This is the lower half of a 21 kg mains tool's rear handle and motor cover; it meets the upper half on the plane of the motor's axis, lets cooling air in and keeps fingers from live parts. In mm, with x from that axis and y = 314 at the motor housing's seam, it grips a groove 3 wide from y 316 to 319, clears brush caps 45.8 below the axis at y 324, and takes 3.9 screws at (-45, 443.5), (-46, 400.5), (43.5, 437.5), (82.5, 413.5) and (±32.5, 344.5). It holds half of a 34 x 17 x 16 switch from (-34.5, 422), a 24 x 14 trigger at x -22.5, an 18 x 11 x 7 capacitor at (25, 433), two motor leads, and an 8 cord with its 15.5 guard leaving at (79, 457), 8° outward, under a 1.3 soft skin; 3,000 a year.

One moulding has to be handle, cover and insulation. Glass-filled, flame-retardant PA6 does all three, and forms the fittings for switch and leads as well.

The half is 17 mm deep at the handle. Its wall is 3.6 mm with the soft skin, so 2.3 mm is hard; round the motor it is 3 mm, with a hump over the brush cap. A lip, 1 mm thick and 1.5 mm high, enters the upper half. It lines the two up and blocks a straight path to live parts. The motor housing's neck ends at y 322, with the live commutator behind, so the lip starts at y 321 and overlaps the neck by 1 mm. A lip from y 332 would leave the halves only butting for 10 mm on each side. It passes 0.3 mm outside the neck, and stays 2 mm behind the ribs that grip the groove. The upper half's designer is asked to run the rebate, 1.3 mm wide and 1.65 mm high, forward to y 320.85, which leaves the lip 0.15 mm at its front end; without that, the halves can't close.

Ribs cradle switch and capacitor with 0.15 mm of room on each side. Three hooks with 4 mm slots keep the motor's leads off the seam. A saddle with a 7 mm bed, and two bosses for a clamp over it, let the fitter squeeze the 8 mm cord, so a pull doesn't reach the terminals. The screws cut their own thread in 3.4 mm holes. Four vents, 3 mm wide, admit air but no finger.

The part in build123d (millimetres):

```python
"""Lower grip."""

import functools
import math
from build123d import *

PX = (1, 0, 0)
PY = (0, 1, 0)
PZ = (0, 0, 1)
FORGE_DRAFT = 5
COLLAR_END_Y = 228
SEAM_Y = 314
TONGUE_Y = 305
MOTOR_R = 44.5
WALL = 3
HUMP_R, HUMP_Y, HUMP_FOOT_Z, HUMP_DRAFT, HUMP_EDGE_R = 50, 299, 24, 14, 2
HUMP_INSIDE_R = WALL / 2
HUMP_HALF = [(23, 284.5), (35.5, 308), (36, 337.5), (14, 354.5)]
CREST_R, CREST_Y, CREST_BEVEL, CREST_HALF = 51, 308, 4, [(14, 297), (22.5, 324), (22.5, 367)]
MOTOR_NECK_R = 41.4
MOTOR_NECK_Y = 322
NECK_GROOVE, NECK_GROOVE_X = (2 * MOTOR_NECK_R - 3.2, SEAM_Y + 2, 3), 32  # the grip closes on it
GRIP_H, GRIP_WALL, SOFT_T, COVER_KNEE_Y, COVER_END_Y, COVER_END_R = 17, 3.6, 1.3, 344, 362, 34.5
SEAM_GAP = (0.15, 0.6)  # toward the motor housing: at the parting, and its draft
GRIP_LEVELS = [(0, 0), (0.35, 0.07), (0.62, 0.21), (0.84, 0.46), (0.96, 0.74), (1, 1)]  # share of the height, share of an edge's roll
GRIP_RIM = [(38, 314, 0, 6), (95, 411, 22, 8), (89.5, 449, 7, 10), (45, 453.5, 100, 12), (0, 456, 100, 11), (-34, 453, 20, 7), (-54.5, 457.5, 9, 4),
            (-56.5, 377, 60, 5), (-40, 314, 0, 0)]
GRIP_WINDOW = [(30, 346.5, 0, 2), (65, 400.5, 15, 6), (54, 427, 9, 12), (22, 420.5, 60, 12), (-8, 411.5, 20, 10), (-37, 411.5, 1.5, 2.5), (-37, 397, 4, 2.5),
               (-39.5, 391, 4, 2.5), (-41, 370, 5, 2.5), (-22, 346.5, 0, 0)]
SOFT_ZONE = [(33, 368), (71, 339), (120, 400), (120, 480), (-36, 480), (-36, 439), (-37.5, 430.5), (-29.5, 421.5), (-9, 421), (-2, 412), (10, 395)]
GRIP_SCREWS = [(-45, 443.5), (-46, 400.5), (43.5, 437.5), (82.5, 413.5), (-32.5, 344.5), (32.5, 344.5)]
GRIP_WELL_D = 8.2
GRIP_PILOT_D, GRIP_PILOTS = 3.4, (14.8, 14.8, 13, 13, 13, 13)  # the screws' holes in the lower half and their depths
COVER_STEP_D, COVER_STEP = 4.6, 13  # clearance over the holes in the two tall bosses
GATE_PAD = (93.2, 415.5, 4, 2.5)  # flat for the gate, under the soft skin: x, y, width, height
LIP_T, LIP_H, LIP_PLAY = 1, 1.5, 0.15  # along the seam of the halves
LIP_Y = MOTOR_NECK_Y - 1  # the lip starts here, and overlaps the motor's neck
HOOKS, HOOK_Z, HOOK_SLOT = [(26, 444.5, -90), (70.5, 390, 148.5), (49, 355, 148.5)], 5, 4  # for the motor's leads: x, y, heading
VENT_X, VENT_YS, VENT_L, VENT_W = 23.7, (352.6, 357.2), 12, 3
RAMP_AT, RAMP_ANGLE, RAMP_W = (0, 356.2, 35), 33, 20
CORD_AT = (79, 457)
CORD_ANGLE = -8
CORD_D = 8
CORD_BOSS_D = 24
GUARD_D = 15.5
TRIGGER_X = -22.5
TRIGGER_Y = 395
TRIGGER_W = 24
TRIGGER_H = 14
SWITCH, SWITCH_Y = (34, 17, 16), 422
CAPACITOR, CAPACITOR_AT = (18, 11, 7), (25, 433)
CRADLE_PLAY = 0.15  # on each side of switch and capacitor
GUARD_COLLAR = (GUARD_D + 3, 7, 3)  # diameter, how far inside the boss, width
CLAMP_BACK = 17.5
CLAMP_SPAN = 14
CLAMP_W = 6.4
CORD_BED = CORD_D - 1
CLAMP_RIB = 1.6


def across(y):
    """The plane square to the axis at y; its sketch coordinates are x and z."""
    return Plane.XZ.offset(-y)


def both_sides(half):
    """An outline from its half on the +x side."""
    return [*half, *((-c[0], *c[1:]) for c in reversed(half))]


def outline(corners, plane=Plane.XY):
    """The face within corners (u, v) or (u, v, radius)."""
    points, ends, arcs = [Vector(c[0], c[1]) for c in corners], [], []
    for k, (corner, p) in enumerate(zip(corners, points)):
        radius = corner[2] if len(corner) > 2 else 0
        back, on = (points[k - 1] - p).normalized(), (points[(k + 1) % len(points)] - p).normalized()
        half = math.acos(max(-1, min(1, back.dot(on)))) / 2
        ends.append((p + back * (radius / math.tan(half)), p + on * (radius / math.tan(half))))
        arcs.append([Edge.make_three_point_arc(ends[k][0], p + (back + on).normalized() * (radius / math.sin(half) - radius), ends[k][1])] if radius else [])
    edges = [e for k in range(len(points)) for e in (*arcs[k], Edge.make_line(ends[k][1], ends[(k + 1) % len(points)][0]))]
    face = Face(Wire(edges))
    return plane * (face if face.normal_at().Z > 0 else -face)


def inset(corners, by, shrink=0):
    """Anticlockwise corners with each edge moved inward by its own distance; radii follow by shrink."""
    by = by if isinstance(by, list) else [by] * len(corners)
    points, moved = [Vector(c[0], c[1]) for c in corners], []
    for k, (corner, p) in enumerate(zip(corners, points)):
        a, b = (p - points[k - 1]).normalized(), (points[(k + 1) % len(points)] - p).normalized()
        turn = a.cross(b).Z
        if abs(turn) > 0.5:
            q = p + (b * by[k - 1] - a * by[k]) / turn
        else:
            q = p + Vector(0, 0, 1).cross(a + b) * ((by[k - 1] + by[k]) / 2 / (1 + a.dot(b)))
        radius = corner[2] if len(corner) > 2 else 0
        moved.append((q.X, q.Y, radius and max(radius - math.copysign(1, turn) * shrink, 0.8)))
    return moved


def turn_y(profile, mode=Mode.ADD):
    """Revolves a half section (r, y) about the machine's axis."""
    revolve(outline(profile), Axis.Y, mode=mode)


def band(inner_d, outer_d, start, length):
    """The half section of a plain ring."""
    return [(inner_d / 2, start), (outer_d / 2, start), (outer_d / 2, start + length), (inner_d / 2, start + length)]


def to_axis(profile, bore_d=0):
    """The half section between a turned profile and the axis, or a plain bore."""
    return [(bore_d / 2, profile[0][1]), *profile, (bore_d / 2, profile[-1][1])]


def boss(at, along, d, length, draft=0, mode=Mode.ADD):
    """A round boss from a point; with draft it narrows on its way."""
    plane = Plane(Vector(at), z_dir=along)
    tip = d / 2 - length * math.tan(math.radians(draft))
    add(Solid.make_cone(d / 2, tip, length, plane) if draft else Solid.make_cylinder(d / 2, length, plane), mode=mode)


def bore(at, along, d, depth, draft=0):
    """A hole with a flat floor."""
    boss(at, along, d, depth, draft, Mode.SUBTRACT)


def slab(x0, x1, y0, y1, z0, z1, mode=Mode.ADD):
    add(Solid.make_box(x1 - x0, y1 - y0, z1 - z0, Plane((x0, y0, z0))), mode=mode)


def lean(height, draft=FORGE_DRAFT):
    return height * math.tan(math.radians(draft))


def sharp_edges(part, way):
    """The edges of a solid at which its faces turn outward (way 1) or inward (-1)."""
    sides, found = {}, []
    for face in part.faces():
        for edge in face.edges():
            sides.setdefault(edge, []).append(face)
    for edge, faces in sides.items():
        if len(faces) == 2:
            a, b = (face.normal_at(edge @ 0.5) for face in faces)
            if a.dot(b) < 0.98 and way * a.cross(b).dot(edge % 0.5) > 0:
                found.append(edge)
    return found


def ridges(part):
    return sharp_edges(part, 1)


def from_axis(edge):
    """How far the middle of an edge lies from the machine's axis."""
    return math.hypot(edge.center().X, edge.center().Z)


def tail_profile(less):
    return [(MOTOR_R - less, COLLAR_END_Y), (MOTOR_R - less, COVER_KNEE_Y - less / 4, 12), (COVER_END_R - 0.6 * less, COVER_END_Y - less)]


def hump(top_r, less=0):
    """The hump over a brush, so far under its skin; its edges are blended on both sides of the wall."""
    edge_r = {0: HUMP_EDGE_R, WALL: HUMP_INSIDE_R}.get(less)
    with BuildPart() as body:
        extrude(outline(inset(both_sides(HUMP_HALF), less), Plane.XY.offset(HUMP_FOOT_Z - less)), HUMP_R - HUMP_FOOT_Z + 2, taper=HUMP_DRAFT)
        turn_y(to_axis([(top_r - less - 30, HUMP_Y + less - 11), (top_r - less, HUMP_Y + less + 2.5), (top_r - less, COVER_END_Y)]), Mode.INTERSECT)
        if edge_r:
            fillet([e for e in ridges(body.part) if e.center().Z > HUMP_FOOT_Z - less + 1 and from_axis(e) < top_r - less - 1], edge_r + 1)
            fillet([e for e in ridges(body.part) if from_axis(e) > top_r - less - 0.1], edge_r)
    return body.part


@functools.cache
def tail(less=0):
    """The round tail of the motor with the humps over the brushes, so far under its skin; housing and grip share it."""
    with BuildPart() as humps:
        if not less:  # bevelled crest
            add(hump(CREST_R))
            extrude(outline(both_sides(CREST_HALF), Plane.XY.offset(HUMP_R - 7)), 9, taper=50, mode=Mode.INTERSECT)
            turn_y(to_axis([(HUMP_R - 0.2, CREST_Y), (CREST_R + 0.2, CREST_Y + CREST_BEVEL), (CREST_R + 0.2, COVER_END_Y)]), Mode.INTERSECT)
        add(hump(HUMP_R, less))
        mirror(about=Plane.XY)
    with BuildPart() as ramp:  # room for the knuckles, and the draft of the end
        slope = Plane(RAMP_AT, x_dir=PX, z_dir=Vector(PY).rotate(Axis.X, RAMP_ANGLE)).offset(-less)
        loft([outline(both_sides([(RAMP_W / 2 + 0.4 * less + rise, -7), (RAMP_W / 2 + 0.4 * less + rise, 16)]), slope.offset(rise)) for rise in (0, 7)])
        end = COVER_END_Y - less
        extrude(outline([(end, 0), (end + 1, 0), (end + 1, HUMP_R), (end - lean(HUMP_R, 1), HUMP_R)], Plane.YZ), MOTOR_R, both=True)
    with BuildPart() as body:
        turn_y(to_axis(tail_profile(less)))
        add(humps.part)
        add(ramp.part, mode=Mode.SUBTRACT)
        add(ramp.part.mirror(Plane.XY), mode=Mode.SUBTRACT)
    return body.part


def behind_seam(gap=0, draft=0):
    """All that lies behind the stepped seam between housing and grip; with draft, the gap opens upward from the axis."""
    plan = both_sides([(14, TONGUE_Y, 2), (19, SEAM_Y, 2), (130, SEAM_Y), (130, 500)])
    with BuildPart() as room:
        extrude(outline(plan, Plane((0, gap - lean(80, draft), -80))), 160, dir=(0, lean(1, draft), 1))
    return room.part


CORD_WAY = Vector(0, 1, 0).rotate(Axis.Z, CORD_ANGLE)
CORD_SIDE = Vector(1, 0, 0).rotate(Axis.Z, CORD_ANGLE)


def on_cord(back, aside=0, z=0):
    """A point so far in from the mouth of the cord boss."""
    return Vector(*CORD_AT, z) - CORD_WAY * back + CORD_SIDE * aside


@functools.cache
def grip_loop(less=0):
    """The upper half of the D, so far under its skin. Inner bodies reach a little below the parting."""
    def levels(corners, way, over):
        faces = []
        for rise, roll in GRIP_LEVELS:
            z = rise * (GRIP_H - less) + (over if rise == 1 else -over - less / 10 if rise == 0 else 0)
            faces.append(outline(inset(corners, [way * (less + roll * c[3]) for c in corners], way * (less + 3 * roll)), Plane.XY.offset(z)))
        return faces
    with BuildPart() as loop:
        loft(levels(GRIP_RIM, 1, 0))
        loft(levels(GRIP_WINDOW, -1, 0.05), mode=Mode.SUBTRACT)
        if less < GRIP_WALL:
            with BuildPart():
                r = CORD_BOSS_D / 2 - less
                section = outline([(0, less), (r, less, 3 - less), (r + 1.5, 16), (0, 16)], Plane(on_cord(0), x_dir=-CORD_SIDE, z_dir=PZ))
                revolve(section, Axis(on_cord(0), CORD_WAY))
                split(bisect_by=Plane.XY.offset(-less / 10))
        if less == SOFT_T:
            x, y, width, height = GATE_PAD
            slab(x - 1.5, x, y - width / 2, y + width / 2, -less / 10, height)
    return loop.part


def soft_zone():
    with BuildPart() as zone:
        loft([outline(inset(SOFT_ZONE, -lean(z, 1)), Plane.XY.offset(z)) for z in (-5, 2 * GRIP_H)], ruled=True)
    return zone.part


def grip_parting(wall):
    """The room of the grip at the parting, from the end of the motor's neck on, if its wall were so thick."""
    with BuildSketch() as room:
        add(outline(inset(GRIP_RIM, wall, wall)))
        add(outline(inset(GRIP_WINDOW, -wall, -wall)), mode=Mode.SUBTRACT)
        add(outline(both_sides(tail_profile(wall + WALL - GRIP_WALL))))
        Rectangle(4 * MOTOR_R, 2 * LIP_Y, mode=Mode.SUBTRACT)
    return room.sketch


def grip_mouths():
    """The openings for trigger and cord guard, which lie in the parting."""
    with BuildPart() as mouths:
        w, h = TRIGGER_W / 2 + 0.3, TRIGGER_H / 2 + 0.3
        extrude(outline([(TRIGGER_X + x, z) for x, z in both_sides([(w + 0.2, -2 * LIP_H), (w, h)])], across(SWITCH_Y - 1)), SWITCH_Y - TRIGGER_Y - 11)
        boss(on_cord(-1), -CORD_WAY, GUARD_D, 15)
        boss(on_cord(GUARD_COLLAR[1]), -CORD_WAY, *GUARD_COLLAR[::2])
    return mouths.part


def grip_vents():
    with BuildPart() as vents:
        with BuildSketch(Plane.XY.offset(MOTOR_R)):
            with Locations([(side * VENT_X, y) for side in (-1, 1) for y in VENT_YS]):
                SlotOverall(VENT_L + 0.4, VENT_W + 0.4)
        extrude(amount=12 - MOTOR_R, taper=0.8)
    return vents.part


def grip_rib(x, y, length, width, z, turn=0):
    """A rib from z up into the roof of the grip."""
    loft([outline(both_sides([(length / 2 + by, -width / 2 - by), (length / 2 + by, width / 2 + by)]), Plane((x, y, level)).rotated((0, 0, turn)))
          for level, by in ((z, 0), (GRIP_H, lean(GRIP_H - z, 0.8)))], ruled=True)


def grip_bosses(d):
    """The bosses of the six screws, each up into the wall over it."""
    for screws, under in ((GRIP_SCREWS[:4], grip_loop(GRIP_WALL / 2)), (GRIP_SCREWS[4:], tail(1))):
        with BuildPart() as bosses:
            for x, y in screws:
                boss((x, y, 0), PZ, d, MOTOR_R, -1)
            add(under, mode=Mode.INTERSECT)
        add(bosses.part)


@functools.cache
def grip_shell():
    """What both halves of the grip have in common, drawn as the upper one."""
    with BuildPart() as cradles:  # of switch and capacitor
        (length, width, height), x, y = SWITCH, TRIGGER_X - 12 + SWITCH[0] / 2, SWITCH_Y + SWITCH[1] / 2
        for side in (-1, 1):
            grip_rib(x + side * (length / 2 - 4), y + 1.2, 1.6, width + 2.4, 5)
        grip_rib(x, y, length + 5, 1.6, 5.5)
        slab(x - length / 2 - CRADLE_PLAY, x + length / 2 + CRADLE_PLAY, SWITCH_Y - 1, y + width / 2, 0, height / 2, Mode.SUBTRACT)
        grip_rib(x + length / 2 - 4, SWITCH_Y - 1.3 - 2 * CRADLE_PLAY, 1.6, 2.5, 5)  # the trigger pushes the switch onto the rear ribs
        (length, width, height), (x, y) = CAPACITOR, CAPACITOR_AT
        grip_rib(x, y, length + 4, 1.6, 2)
        grip_rib(x, y, 1.6, width + 4, 2)
        slab(x - length / 2 - CRADLE_PLAY, x + length / 2 + CRADLE_PLAY, y - width / 2 - CRADLE_PLAY, y + width / 2 + CRADLE_PLAY, 0, height / 2, Mode.SUBTRACT)
        add(grip_loop(GRIP_WALL / 2), mode=Mode.INTERSECT)
    with BuildPart() as shell:
        add(grip_loop())
        add(soft_zone(), mode=Mode.SUBTRACT)
        add(grip_loop(SOFT_T))
        add(tail())
        add(tail(WALL), mode=Mode.SUBTRACT)
        add(grip_loop(GRIP_WALL), mode=Mode.SUBTRACT)
        add(behind_seam(*SEAM_GAP), mode=Mode.INTERSECT)
        with BuildPart():  # ribs in the grooves of the motor housing
            d, y, width = NECK_GROOVE
            extrude(outline([(y + 0.05, 0), (y + width - 0.05, 0), (y + width - 0.35, 30), (y + 0.35, 30)], Plane.YZ.offset(NECK_GROOVE_X + 0.2)), MOTOR_R)
            turn_y(band(d, 2 * MOTOR_R - 2, y, width), Mode.INTERSECT)
            mirror(about=Plane.YZ)
        add(cradles.part)
        split(bisect_by=Plane.XY)
        add(grip_vents(), mode=Mode.SUBTRACT)
    return shell.part


with BuildPart() as fittings:  # saddle and bosses of the cord clamp, and the hooks for the motor's leads
    grip_rib(*tuple(on_cord(CLAMP_BACK))[:2], CLAMP_SPAN, CLAMP_RIB, 0, CORD_ANGLE)
    for side in (-1, 1):
        boss(on_cord(CLAMP_BACK, side * CLAMP_SPAN / 2), PZ, CLAMP_W - 0.4, GRIP_H, -0.8)
    bore(on_cord(CLAMP_BACK - 5), -CORD_WAY, CORD_BED, 10)
    for x, y, heading in HOOKS:
        grip_rib(x, y, HOOK_SLOT + 4, 2, HOOK_Z - HOOK_SLOT, heading)
        slot = outline(both_sides([(HOOK_SLOT / 2 + 0.05, 0), (HOOK_SLOT / 2 - 0.05, HOOK_Z + HOOK_SLOT / 2, HOOK_SLOT / 2 - 0.2)]), Plane.XZ)
        extrude(Pos(x, y) * Rot(0, 0, heading) * slot, 2, both=True, mode=Mode.SUBTRACT)
    add(grip_loop(GRIP_WALL / 2), mode=Mode.INTERSECT)
with BuildPart() as grip:
    add(grip_shell())
    with BuildSketch():  # lip in the rebate of the upper half
        add(grip_parting(GRIP_WALL - LIP_T - LIP_PLAY))
        add(grip_parting(GRIP_WALL - LIP_PLAY), mode=Mode.SUBTRACT)
        with Locations(GRIP_SCREWS):
            Circle(GRIP_WELL_D, mode=Mode.SUBTRACT)
    extrude(amount=-LIP_H)
    add(grip_mouths(), mode=Mode.SUBTRACT)
    grip_bosses(7.8)
    add(fittings.part)
    with BuildPart(mode=Mode.SUBTRACT):
        for (x, y), depth in zip(GRIP_SCREWS, GRIP_PILOTS):
            boss((x, y, COVER_STEP if y < COVER_END_Y else 0), PZ, GRIP_PILOT_D, depth, 0.5)
        for x, y in GRIP_SCREWS[4:]:
            boss((x, y, 0), PZ, COVER_STEP_D, COVER_STEP, 0.5)
        for side in (-1, 1):
            boss(on_cord(CLAMP_BACK, side * CLAMP_SPAN / 2), PZ, 2.4, 10, 0.5)
    mirror(about=Plane.XY, mode=Mode.REPLACE)

result = grip.part
```
